- Job: passes a thumb's press through the top shell of a toy quadcopter to a small switch on the circuit board below.
- Datum: centre of the switch's top face, z up.
- Switch: body 6 x 6 mm, its top 1.5 mm below the datum, with a small round plunger above; 0.25 mm travel, 1.6 N. Its four solder legs stick out left and right, 2.25 mm before and behind the middle, from 3.7 mm below the datum.
- Shell: 1.0 mm thick. Its outer face passes 11.7 mm above the datum and rises 11.6° toward the rear.
- Opening in the shell: 9.8 mm round, with a notch 5.4 mm wide that reaches 5.9 mm to the rear of centre.
- The button must not fall out, turn, or hold the switch down when released.
- While the shell is being lowered over it, nothing else supports it.
- 200,000 a year.

The button has to stand alone on a switch, follow a sloping panel and stay captive. I mould it in ABS.

The head is 9.4 mm round with a 5 mm key to the rear, which leaves 0.2 mm all round in the opening. The key stops it turning, so its sloped top stays in line with the panel. A flange 0.9 mm wide and 0.9 mm thick traps it under the shell. With the button resting on the switch there is 0.4 mm of play above the flange, so the shell never preloads the switch.

The head is hollow, with 1.1 mm walls. Inside, two crossed ribs reach down to the switch. They are notched 6.2 mm wide, so their ends straddle the 6 mm body by 2 mm and the button stands by itself during assembly. They stand clear of the solder legs.

CAD program (build123d, mm):

```python
"""Power button. The brief's datum lies at (0, -43.3, 20.8) here; z is up and +y points to the rear."""

import math
from build123d import *

WALL, TOP_WALL, RIB = 1.0, 1.0, 1.1  # head's nominal wall, shell's thickness, crossed ribs
THIN = 0.9  # flange's thickness
DRAFT = 1.5  # only a default of drafted(); the ribs take RIB_DRAFT
RIB_DRAFT = 0.7  # crossed ribs
FIT = 0.2  # play across a moulded seat
NOSE = -77.5
VALLEY_Z = 25.5
VALLEY_SLOPE = 11.6
BUTTON_Y = -43.3
BUTTON_D = 9.4
BUTTON_KEY = 5
BUTTON_KEY_END = -37.6
BUTTON_FLANGE = 0.9
BOARD_T = 0.8
BOARD_Z = 15
BOARD_TOP = BOARD_Z + BOARD_T
SWITCH = 6
SWITCH_H = 5
BUTTON_PLAY = 0.4


def slope(degrees):
    return math.tan(math.radians(degrees))


def oblong(x0, x1, y0, y1, r=0):
    return [(x0, y0, r), (x1, y0, r), (x1, y1, r), (x0, y1, r)]


def centred(w, h, r=0, at=(0, 0)):
    return oblong(at[0] - w / 2, at[0] + w / 2, at[1] - h / 2, at[1] + h / 2, r)


def outline(corners, z=0, inset=0, least=0.2):
    """A closed wire at height z through corners (x, y, radius), set in all round; a rounded corner keeps the radius least."""
    if sum(a[0] * b[1] - b[0] * a[1] for a, b in zip(corners, [*corners[1:], corners[0]])) < 0:
        corners = corners[::-1]
    points, bends, edges = [Vector(c[0], c[1], z) for c in corners], [], []
    for k, p in enumerate(points):
        a, b = (p - points[k - 1]).normalized(), (points[(k + 1) % len(points)] - p).normalized()
        turn, inward = math.atan2(a.cross(b).Z, a.dot(b)), Vector(-a.Y - b.Y, a.X + b.X)
        way, tip = math.copysign(1, turn), p + inward * (inset / (1 + a.dot(b)))
        r = max(corners[k][2] - way * inset, least) if len(corners[k]) > 2 and corners[k][2] else 0
        reach = r * math.tan(abs(turn) / 2)
        bends.append((tip - a * reach, tip + inward.normalized() * (way * r * (1 / math.cos(turn / 2) - 1)), tip + b * reach))
    for (start, middle, end), following in zip(bends, [*bends[1:], bends[0]]):
        if (end - start).length > 1e-6:
            edges.append(Edge.make_three_point_arc(start, middle, end))
        if (following[0] - end).length > 1e-6:
            edges.append(Edge.make_line(end, following[0]))
    return Wire(edges)


def tapered(corners, *levels, least=0.2):
    """A solid through one outline at several levels (z, inset)."""
    return Solid.make_loft([outline(corners, z, inset, least) for z, inset in sorted(levels)], ruled=True)


def drafted(corners, wide, narrow, inset=0, draft=DRAFT):
    """A prism that has its outline at the height wide and leans in toward the height narrow."""
    return tapered(corners, (wide, inset), (narrow, inset + abs(narrow - wide) * slope(draft)))


def rib(corners, tip, root, draft=RIB_DRAFT):
    """A prism that has its outline at its tip and thickens toward its root."""
    return drafted(corners, tip, root, draft=-draft)


def slab(corners, z0, z1, inset=0):
    return Solid.extrude(Face(outline(corners, z0, inset)), (0, 0, z1 - z0))


def pin(d, at, z0, z1):
    return Solid.make_cylinder(d / 2, abs(z1 - z0), Plane((*at, min(z0, z1))))


def keyhole(grow=0):
    """The button's outline: round, with a key to the rear."""
    return pin(BUTTON_D + 2 * grow, (0, BUTTON_Y), 27, 37).fuse(slab(oblong(-BUTTON_KEY / 2, BUTTON_KEY / 2, BUTTON_Y, BUTTON_KEY_END, 0.6),
            27, 37, -grow))


def panel_layer(low, high):
    """A layer parallel to the shell's sloping outer face, between two heights measured from it."""
    return slab(oblong(-30, 30, 5, 65), low, high).rotate(Axis.X, VALLEY_SLOPE).translate((0, NOSE, VALLEY_Z))


BUTTON_UNDER = -TOP_WALL - BUTTON_PLAY - THIN

with BuildPart() as button:
    add(keyhole() & panel_layer(BUTTON_UNDER + THIN, 0.1))
    add(keyhole(BUTTON_FLANGE) & panel_layer(BUTTON_UNDER, BUTTON_UNDER + THIN))  # flange under the shell
    add(pin(BUTTON_D - 2 * WALL - FIT, (0, BUTTON_Y), 27, 37) & panel_layer(BUTTON_UNDER - 1, -WALL), mode=Mode.SUBTRACT)
    # a cross that straddles the switch, so that the button stands by itself while the shells are closed
    span = SWITCH + FIT + 2 * RIB
    cross = [rib(centred(*size, at=(0, BUTTON_Y)), BOARD_TOP + 1.5, 34) & panel_layer(-30, -WALL / 2) for size in ((span, RIB), (RIB, span))]
    add([blade.cut(slab(centred(SWITCH + FIT, SWITCH + FIT, at=(0, BUTTON_Y)), BOARD_TOP, BOARD_TOP + SWITCH_H)) for blade in cross])

result = button.part
```
